A vacuum gripper for glass needs a front that closes its box and carries six suction cups and the air units behind them. From the centre, the box rim measures 380 × 236 mm with 24 mm corners and has six M6 threads at x = 0 and ±160, y = ±111. Four air cylinders, 47 mm square with M6 threads on a 32.5 mm square, sit behind at (±140, ±70). Their 18 mm rods carry cups on 17 mm hexagons, which draw back to 9 mm in front of the rim. Two fixed cups have M16 × 1.5 connectors at (0, ±70). Valves, ejector and reservoir each take two M6 screws, at (-52, ±40), (48, ±40) and (120, ±20). Each cup pulls with up to 570 N. Weight counts, as it hangs at the end of a robot arm; 300 a year, near splashing water.

Everything mounts flat against the front or the back, so this is a flat plate with holes. I use 6061-T6, 10 mm thick, for low weight and enough metal for the M16 × 1.5 threads.

With all six cups pulling, each row of three brings 1,710 N at 41 mm from the rim screws. Across the cup holes about 320 mm of width remains, and the stress is 13 MPa.

The laser cuts the outline to the box rim and the four 22 mm holes for the cylinder rods. These holes are larger than the rods need because the cup's hexagon, 19.6 mm over its corners, draws 1 mm into the plate.

The screw holes, 6.6 mm across, are drilled in a jig together with the two threaded holes, since the cylinders and cups depend on their positions. Anodising protects the plate from water.

The model, in build123d:

```python
"""Cup plate."""

import math
from collections import namedtuple
from build123d import *

X, Y, Z = Vector(1, 0, 0), Vector(0, 1, 0), Vector(0, 0, 1)
ORIGIN = Vector(0, 0, 0)
STOCK = 3  # machining stock on castings
PITCH = {3: 0.5, 4: 0.7, 5: 0.8, 6: 1, 8: 1.25, 10: 1.5, 12: 1.75, 16: 2, 20: 2.5, 24: 3}  # ISO 261 coarse
CLEAR = {3: 3.4, 4: 4.5, 5: 5.5, 6: 6.6, 8: 9, 10: 11, 12: 13.5, 16: 17.5, 20: 22, 24: 26}  # ISO 273 medium


def sin(degrees):
    return math.sin(math.radians(degrees))


def tan(degrees):
    return math.tan(math.radians(degrees))


def facing(way, at=ORIGIN):
    """The plane through a point that looks along way."""
    way = Vector(way)
    return Plane(at, Y if abs(way.X) > 0.99 else X - way * way.dot(X), way)


def spots(way, at, points):
    """Points in the plane through at. They are (x, y) across Z, (x, z) across Y and (y, z) across X."""
    u, v = (Y, Z) if abs(way.X) > 0.99 else (X, Z) if abs(way.Y) > 0.99 else (X, Y)
    return [Vector(at) + u * a + v * b for a, b in points]


def corners4(width, height):
    return [(a * width / 2, b * height / 2) for a, b in ((1, 1), (-1, 1), (-1, -1), (1, -1))]


def rounded(points):
    """Each corner (x, y) or (x, y, size) as (start, end, middle of its arc or None). A size over 0 is a radius, under 0 a chamfer."""
    out = []
    for before, here, after in zip(points[-1:] + points[:-1], points, points[1:] + points[:1]):
        p, size = Vector(*here[:2]), here[2] if len(here) > 2 else 0
        a, b = (Vector(*before[:2]) - p).normalized(), (Vector(*after[:2]) - p).normalized()
        half = a.get_angle(b) / 2
        leg = size / tan(half) if size > 0 else -size
        out.append((p + a * leg, p + b * leg, p + (a + b).normalized() * (size / sin(half) - size) if size > 0 else None))
    return out


def outline(points, plane=Plane.XY):
    """A sketch face from its corners."""
    turns, edges = rounded(list(points)), []
    for (start, end, middle), following in zip(turns, turns[1:] + turns[:1]):
        if middle is not None:
            edges.append(Edge.make_three_point_arc(start, middle, end))
        elif (end - start).length > 1e-6:
            edges.append(Edge.make_line(start, end))
        if (following[0] - end).length > 1e-6:
            edges.append(Edge.make_line(end, following[0]))
    face = Face(Wire(edges))
    return plane * (face if face.normal_at().Z > 0 else -face)


def box_outline(x0, x1, y0, y1, radius=0):
    return [(x0, y0, radius), (x1, y0, radius), (x1, y1, radius), (x0, y1, radius)]


def turned(profile, way=Z, at=ORIGIN):
    """A solid of revolution from corners (radius, height along way)."""
    return facing(way, at) * Solid.revolve(outline(profile, Plane.XZ), 360, Axis.Z)


def rod(d, z0, z1, way=Z, at=ORIGIN):
    return Solid.make_cylinder(d / 2, abs(z1 - z0), facing(way, Vector(at) + way * min(z0, z1)))


def shifted(points, x, y):
    return [(p[0] + x, p[1] + y, *p[2:]) for p in points]


Flat = namedtuple("Flat", "name way at stock", defaults=(STOCK,))  # all that stands above this plane is faced off
Seat = namedtuple("Seat", "name way at d depth cored lead fit", defaults=(0, 1, True))  # a bore or spot face; cored: the hole that is there before
Spigot = namedtuple("Spigot", "name way at d depth outer lead", defaults=(1,))  # the metal round a pilot is cut down to its shoulder
Recess = namedtuple("Recess", "name way at width height radius depth")
Drilled = namedtuple("Drilled", "name way points d depth sink", defaults=(None,))  # sink: a counterbore (d, depth)
Tapped = namedtuple("Tapped", "name way points d depth pitch through", defaults=(None, 0))  # through: the depth that the drill goes on to


def tap_drill(cut):
    """Diameter and depth of the hole under a thread."""
    pitch = cut.pitch or PITCH[cut.d]
    return round(cut.d - pitch + 0.01, 1), cut.through or cut.depth + 3 * pitch


def cutters(cut):
    """The room that a machined feature takes out."""
    if isinstance(cut, Flat):
        return [rod(4000, 0, 60, cut.way, cut.at)]
    if isinstance(cut, Seat):
        r = cut.d / 2
        mouth = [(r, -cut.lead), (r + cut.lead, 0)] if cut.lead else [(r, 0)]
        return [turned([(0, -cut.depth), (r, -cut.depth), *mouth, (0, 0)], cut.way, cut.at)]
    if isinstance(cut, Spigot):
        r = cut.d / 2
        return [turned([(r, -cut.depth), (cut.outer / 2, -cut.depth), (cut.outer / 2, 0), (r - cut.lead, 0), (r, -cut.lead)], cut.way, cut.at)]
    if isinstance(cut, Recess):
        return [Solid.extrude(outline(box_outline(-cut.width / 2, cut.width / 2, -cut.height / 2, cut.height / 2, cut.radius), facing(cut.way, cut.at)), -cut.way * cut.depth)]
    if isinstance(cut, Tapped):
        core, deep = tap_drill(cut)
        steps = [(core / 2, -deep), (core / 2, -cut.depth)] if deep > cut.depth else []
        profile = [(0, -deep), *steps, (cut.d / 2, -cut.depth), (cut.d / 2, 0), (0, 0)]
    elif isinstance(cut, Drilled) and cut.sink:
        profile = [(0, -cut.depth), (cut.d / 2, -cut.depth), (cut.d / 2, -cut.sink[1]), (cut.sink[0] / 2, -cut.sink[1]), (cut.sink[0] / 2, 0), (0, 0)]
    else:
        profile = [(0, -cut.depth), (cut.d / 2, -cut.depth), (cut.d / 2, 0), (0, 0)]
    hole = turned(profile)
    return [facing(cut.way, point) * hole for point in cut.points]


def machine(cuts):
    """Cuts the listed features, one after the other, from the part that is being built."""
    for cut in cuts:
        add(cutters(cut), mode=Mode.SUBTRACT, clean=False)


PLUG_D, PLUG_PITCH = 16, 1.5  # M16 x 1.5, the thread of the fixed cups' connectors
Sheet = namedtuple("Sheet", "corners thickness holes windows cuts", defaults=((), ()))  # corners, or a disk's diameter; holes: ((x, y), diameter); cuts: what is drilled afterwards
GRIPPER_W = 380
GRIPPER_H = 236
GRIPPER_WALL = 14
GRIPPER_OUTLINE = box_outline(-GRIPPER_W / 2, GRIPPER_W / 2, -GRIPPER_H / 2, GRIPPER_H / 2, 24)
PLATE_AL = 10  # the plate's thickness
CUP_PLATE_HOLES = [(y, side * (GRIPPER_H - GRIPPER_WALL) / 2) for y in (-160, 0, 160) for side in (1, -1)]
CUP_PITCH = 140  # a cup spreads to 135 on the glass
SLIDING_CUPS, FIXED_CUPS = corners4(2 * CUP_PITCH, CUP_PITCH), [(0, CUP_PITCH / 2), (0, -CUP_PITCH / 2)]
CUP_HEX = 17
CYLINDER_HOLES = corners4(32.5, 32.5)
AirUnit = namedtuple("AirUnit", "place width length height columns rows")  # its ports and plugs stand in columns and rows
AIR_UNITS = {"Valve terminal": AirUnit((-52, 0), 52, 110, 44, 3, 5), "Ejector": AirUnit((48, 0), 30, 110, 44, 1, 5), "Reservoir": AirUnit((120, 0), 90, 70, 48, 1, 1)}


def air_unit_holes(unit):
    return [(0, side * (unit.length / 2 - 15)) for side in (1, -1)]


CYLINDER_SCREWS = [point for cup in SLIDING_CUPS for point in shifted(CYLINDER_HOLES, *cup)]
AIR_UNIT_SCREWS = [point for unit in AIR_UNITS.values() for point in shifted(air_unit_holes(unit), *unit.place)]
CUP_PLATE = Sheet(GRIPPER_OUTLINE, PLATE_AL, [(cup, CUP_HEX + 5) for cup in SLIDING_CUPS], cuts=[
    Drilled("screws", Z, spots(Z, Z * PLATE_AL, CUP_PLATE_HOLES + CYLINDER_SCREWS + AIR_UNIT_SCREWS), CLEAR[6], PLATE_AL + 1),
    Tapped("fixed cups", Z, spots(Z, Z * PLATE_AL, FIXED_CUPS), PLUG_D, PLATE_AL + 3, PLUG_PITCH)])
sheet = CUP_PLATE

with BuildPart() as piece:
    with BuildSketch():
        add(outline(sheet.corners)) if isinstance(sheet.corners, list) else Circle(sheet.corners / 2)
        for place, d in sheet.holes:
            with Locations(place):
                Circle(d / 2, mode=Mode.SUBTRACT)
        for window in sheet.windows:
            add(outline(window), mode=Mode.SUBTRACT)
    extrude(amount=sheet.thickness)
    machine(sheet.cuts)

result = piece.part
```
